In a mirror lens that looks straight up, the secondary mirror's cell weighs about 0.6 kg and hangs in the middle of the front lenses. This piece carries it and lets a technician set its tilt and distance from outside. Take the inner lens's flat lower face as z = 0. That lens has a 52 mm hole and is 15.75 mm thick there.

The outer lens has a 48.4 mm hole from z = 27 to 41, which must be sealed against rain but not loaded. A bought push-in rubber plug for a 38 mm hole closes the front of this piece. The cell's back lies at z = -10.3. It has an M5 thread in its centre and three dimples on a 28 mm circle. Nothing may be wider than the cell's 112 mm shadow. The range is -20 to 40 °C, transport shocks reach 3 g, and two are needed a year.

Glass must be held without being squeezed hard, so the stem grips only the inner lens. A 70 mm flange lies under it. An M50 x 1 thread above takes a ring nut with an O-ring, which gives way as metal and glass expand differently. In the hole the stem measures 51.9 mm, and the 0.1 mm of play is more than it grows in the heat.

Through the outer lens it passes at 47.6 mm without touching. A groove holds an O-ring that seals the hole with about 15% squeeze.

The stem is hollow, 38 mm inside, and open to the front once its rubber plug is pulled, so a key reaches the 10 mm floor. The plug must go back in afterwards, as rain would run past the screws into the lens. There one M5 screw pulls the cell up, and three M4 screws push against its dimples. Together they set tilt and distance, and the 3.3 mm gap below the flange is their room.

Turned from 6061, the seat, thread, groove and bore come from one chucking. Black anodising stops reflections.

CAD program (build123d, mm):

```python
"""Secondary stem. Clamped in the inner corrector's hole, it carries the secondary's screws, which are reached from the front through the outer corrector. Here z = 0 is the flange's underside, 7 mm below the inner lens's lower face."""

import math
from build123d import *

CLEAR = {2.5: 2.9, 3: 3.4, 4: 4.5, 5: 5.5, 6: 6.6, 8: 9}
EDGE = 0.5
CORD_GROOVE_W = 2.5
INNER_R = 1470
CORRECTOR_LAND = 220
Z_CORRECTOR = 1158
INNER_T = 12
INNER_BORE = 52
INNER_LAND = 66
STEM_FLANGE, STEM_FLANGE_T, STEM_FLOOR, STEM_THREAD, STEM_NECK, STEM_BORE, Z_STEM_TOP = 70, 7, 10, 50, 47.6, 38, 1203
STEM_GROOVE = 45
Z_STEM_GROOVE = 1190
PUSH_PCD = 28
Z_STEM = Z_CORRECTOR - STEM_FLANGE_T
DOWN = (Align.CENTER, Align.CENTER, Align.MAX)


def polar(r, angle, z=0):
    """A place on a circle, its x pointing outward."""
    return Rot(0, 0, angle) * Pos(r, 0, z)


def ring(pcd, count, z, start=0):
    return [polar(pcd / 2, start + 360 * k / count, z) for k in range(count)]


def half_section(*corners):
    """Half section of a turned piece from (diameter, z) corners; a third number chamfers that corner."""
    spots, points = [Vector(c[0] / 2, c[1]) for c in corners], []
    for k, (corner, spot) in enumerate(zip(corners, spots)):
        beside = (spots[k - 1], spots[(k + 1) % len(spots)])
        points += [spot + (other - spot).normalized() * corner[2] for other in beside] if len(corner) > 2 else [spot]
    with BuildSketch(Plane.XZ) as section:
        Polygon(*[(p.X, p.Y) for p in points], align=None)
    return section.sketch


def hole(d, depth):
    Cylinder(d / 2, depth, align=DOWN, mode=Mode.SUBTRACT)


def sag(r, d):
    return r - math.copysign(math.sqrt(r * r - d * d / 4), r) if r else 0


Z_INNER_LAND = Z_CORRECTOR + INNER_T + round(sag(INNER_R, CORRECTOR_LAND) - sag(INNER_R, INNER_LAND), 2)

land, groove, top = round(Z_INNER_LAND) - Z_STEM, Z_STEM_GROOVE - Z_STEM, Z_STEM_TOP - Z_STEM
with BuildPart() as part:
    revolve(half_section((CLEAR[5], 0), (STEM_FLANGE, 0, EDGE), (STEM_FLANGE, STEM_FLANGE_T), (INNER_BORE - 0.1, STEM_FLANGE_T), (INNER_BORE - 0.1, land - 2), (STEM_THREAD - 1.6, land - 2),
                         (STEM_THREAD - 1.6, land), (STEM_THREAD, land), (STEM_THREAD, land + 9, 0.8), (STEM_NECK, land + 9), (STEM_NECK, groove), (STEM_GROOVE, groove),
                         (STEM_GROOVE, groove + CORD_GROOVE_W), (STEM_NECK, groove + CORD_GROOVE_W), (STEM_NECK, top, 1), (STEM_BORE, top, EDGE), (STEM_BORE, STEM_FLOOR), (CLEAR[5], STEM_FLOOR)), Axis.Z)
    with Locations(*ring(PUSH_PCD, 3, STEM_FLOOR)):
        hole(4, STEM_FLOOR)

result = part.part
```
